Outer sheet round the front and sides of a robot's control cabinet, 650 wide, 230 deep, 612 mm high. It keeps out splashes (IP54) and carries only two light sensors. 300 a year.

Measured from the front face, the centre line and the deck it stands on:
- The frame's side plates lie at 320.5 either side. A 3 mm foam seal must fit between them and the skin.
- Rear fixing: M4 nuts in the frame, 309 either side, at heights 32, 282 and 532. Their face lies 228.5 back.
- A back panel, 594 wide, lies flush between the skin's rear edges.
- The roof lies on top. From 164 back, its outer corners slope down at 35 degrees. The skin may rise to 567 at the very back.
- Each side has a removable panel, 189 x 500, corners 15, centred 118 back and 290 up.
- Two sensors on the front, 280 either side, 107 up: bodies 28 x 58, flanges 38 x 88 on the skin's face, M3 screws 76 apart.
- The frame is welded, so its width varies.

Every seam is a way in for splashes, so I want none in the front. One sheet of 1.5 mm DC01 wraps front and both sides and ends in 27 mm returns at the back. It is laser-cut, folded four times and powder-coated, and it slides down over the frame from above.

All six fixing screws sit in the returns, at the rear. Their 10 x 5 mm slots run across the cabinet and take up the welded frame's error in width. The sides stand at 323.5 mm inside, which leaves the 3 mm for the foam.

The side openings are 191 x 502 mm, for a 1 mm gap round each panel. They leave strips only 22.5 and 16.5 mm wide beside them, so the sheet is limp until it is fitted. That is acceptable, as it carries no load.

The top edge follows the 35 degree slope, then steps to 567 mm at the rear corner. The sensors sit in 31 x 61 mm windows, with clinch nuts for their screws.

Fitted dry, the skin misses IP54. Its bare edges only butt against deck and roof, and the sensors' flanges only lie on it, so splashes can get in there. I therefore have all these seams sealed with neutral-cure silicone, which gives off no acid to corrode the electronics, when the cabinet is put together. A 3 mm bead is laid on the deck where the front, sides and returns will stand, and the skin comes down into it. Another goes along the skin's top edge just before the roof. Each sensor gets a 2 mm bead under the rim of its flange, outside the screws, as the flange laps the skin by only 3.5 mm at the sides. The rear slots are 10 mm long but the M4 screws' heads only 7.6 mm across, so the slots' open ends are filled with sealant too, once the screws are tight. Whoever takes off the skin or the roof must cut the sealant, and lay it anew afterwards.

The model, in build123d:

```python
"""Cabinet skin, in the robot's coordinates: the front face lies at x = 220, the centre line at y = 0 and the deck at z = 318. x runs to the rear.
Its top and bottom edges, the sensors' flanges and the slots' open ends are sealed with silicone at assembly."""

import math
from build123d import *

DECK_Z = 320
SKIN = 1.5
SKIN_R = 1.5
MAT = 2
CAB_FRONT, CAB_REAR, CAB_Y, CAB_LOW, CAB_TOP = 220, 450, 325, DECK_Z - MAT, 930
SLOPE_X = 384
SLOPE_ANGLE = 35
BACK_TOP = 882
PANEL, PANEL_R, PANEL_X, PANEL_Z = (189, 500), 15, 338, 608
SENSOR, SENSOR_Y, SENSOR_Z, SENSOR_HOLES = (38, 88), 280, 425, 76
SLOT = (10, 5)
SKIN_SCREW_Y = 309
RETURN_Y = 298
BACK_SCREW_Z = (350, 600, 850)
SILL_TOP = BACK_TOP + 3


def pair(dx, dy, at=(0, 0)):
    return [(at[0] + i * dx / 2, at[1] + i * dy / 2) for i in (-1, 1)]


def spots(on, points):
    """Places on a plane, with z out of the metal."""
    return [on.location * Pos(*p) for p in points]


def strip(points, t, r):
    """The section of a bent sheet: its right-hand face runs through the points, r is the inside radius."""
    line = [Vector(*p) for p in points]
    lefts = [Vector(0, 0, 1).cross(b - a).normalized() for a, b in zip(line, line[1:])]
    other = [p + (a + b) * (t / (1 + a.dot(b))) for p, a, b in zip(line, lefts[:1] + lefts, lefts + lefts[-1:])]
    face = Face(Wire.make_polygon(line + other[::-1]))
    for p, q, a, b in zip(line[1:], other[1:], lefts, lefts[1:]):
        for corner, radius in zip((p, q), (r + t, r) if a.cross(b).Z > 0 else (r, r + t)):
            face = face.fillet_2d(radius, [face.vertices().sort_by_distance(corner)[0]])
    return face


def cut_slot(place, size):
    with BuildSketch(Plane(place)) as slot:
        SlotOverall(*size)
    extrude(slot.sketch, -SKIN, mode=Mode.SUBTRACT)


CABINET_BACK = Plane.YZ.offset(CAB_REAR)
CABINET_FACE = Plane((CAB_FRONT, 0, 0), x_dir=(0, -1, 0), z_dir=(-1, 0, 0))

half = [(CAB_REAR, RETURN_Y), (CAB_REAR, CAB_Y), (CAB_FRONT, CAB_Y)]
heel = CAB_REAR - 4
with BuildPart() as skin:
    extrude(Pos(0, 0, CAB_LOW) * strip(half + [(x, -y) for x, y in half[::-1]], SKIN, SKIN_R), CAB_TOP - CAB_LOW, dir=(0, 0, 1))
    with BuildSketch(Plane.XZ):
        Polygon((SLOPE_X, CAB_TOP), (heel, CAB_TOP - (heel - SLOPE_X) * math.tan(math.radians(SLOPE_ANGLE))), (heel, SILL_TOP),
                (CAB_REAR, SILL_TOP), (CAB_REAR, CAB_TOP), align=None)
        with Locations((PANEL_X, PANEL_Z)):
            RectangleRounded(PANEL[0] + 2, PANEL[1] + 2, PANEL_R + 1)
    extrude(amount=CAB_Y, both=True, mode=Mode.SUBTRACT)
    with BuildSketch(CABINET_FACE), Locations(*pair(2 * SENSOR_Y, 0, (0, SENSOR_Z))):
        RectangleRounded(SENSOR[0] - 7, SENSOR[1] - 27, 2)
        with Locations(*pair(0, SENSOR_HOLES)):
            Circle(2.1)
    extrude(amount=-SKIN, mode=Mode.SUBTRACT)
    for place in spots(CABINET_BACK, [(s * SKIN_SCREW_Y, z) for s in (-1, 1) for z in BACK_SCREW_Z]):
        cut_slot(place, SLOT)

result = skin.part
```
